Engine and axle modules lie on steel fixtures while they are lifted to a car. This part lies between the two, so that machined and painted surfaces aren't marked.

- It sits on steel faces 60 mm wide or more (the 60 mm beams have rounded corners and are flat over the middle 36 mm), and in two places on the edge of a 20 mm plate. All have M6 threads 70 mm apart on their middle line.
- M6 cap screws have heads 10 mm across and 6 mm high. No metal may touch the module, even after some millimetres of wear.
- Load: up to 2.5 kN on one piece, in the worst case on an edge 10 mm wide across it.
- Oil, brake fluid and dropped tools are to be expected.
- It is replaced on the line in a minute.
- 900 a year in black, and 420 in signal colours.

Acetal is softer than the module's metal, stands oil and brake fluid, and mills cleanly. On an edge 10 mm wide across the 60 mm pad, 2.5 kN presses with about 4 MPa. The steel underneath is narrower: if the load didn't spread along the pad, it would press there with 7 MPa on the flat 36 mm of a beam and with 12.5 MPa on the 20 mm plate. Acetal yields at about 60 MPa.

The pad is 110 × 60 × 25 mm: as wide as the narrowest beam, and long enough for two screws 70 mm apart with 20 mm beyond each. The height comes from the screws. Their heads lie in counterbores 13 mm deep, on sleeve flanges 2 mm thick, and end 5 mm under the surface, so that much can wear away before steel shows.

Plastic creeps under a screw head, and the screw would work loose. The holes are therefore 9 mm, for flanged steel sleeves that take the clamping force straight to the beam. The top edges have a 2 mm chamfer, so a module that slides on doesn't catch.

A mould would have to serve several colours at about 1,300 pieces a year. Milling from plate needs none.

CAD program (build123d, mm):

```python
"""Rest pad."""

from build123d import *

REST_PAD, REST_SCREW, REST_EDGE, REST_SINK = (110, 60, 25), 35, 2, (13, 13)
LIMITER_D = 9
SIDES = (1, -1)
ON_BASE = (Align.CENTER, Align.CENTER, Align.MIN)

l, w, h = REST_PAD
with BuildPart() as part:
    Box(l, w, h, align=ON_BASE)
    chamfer(part.edges().group_by(Axis.Z)[-1], REST_EDGE)
    with Locations(*[(s * REST_SCREW, 0, h) for s in SIDES]):
        CounterBoreHole(LIMITER_D / 2, REST_SINK[0] / 2, REST_SINK[1])

result = part.part
```
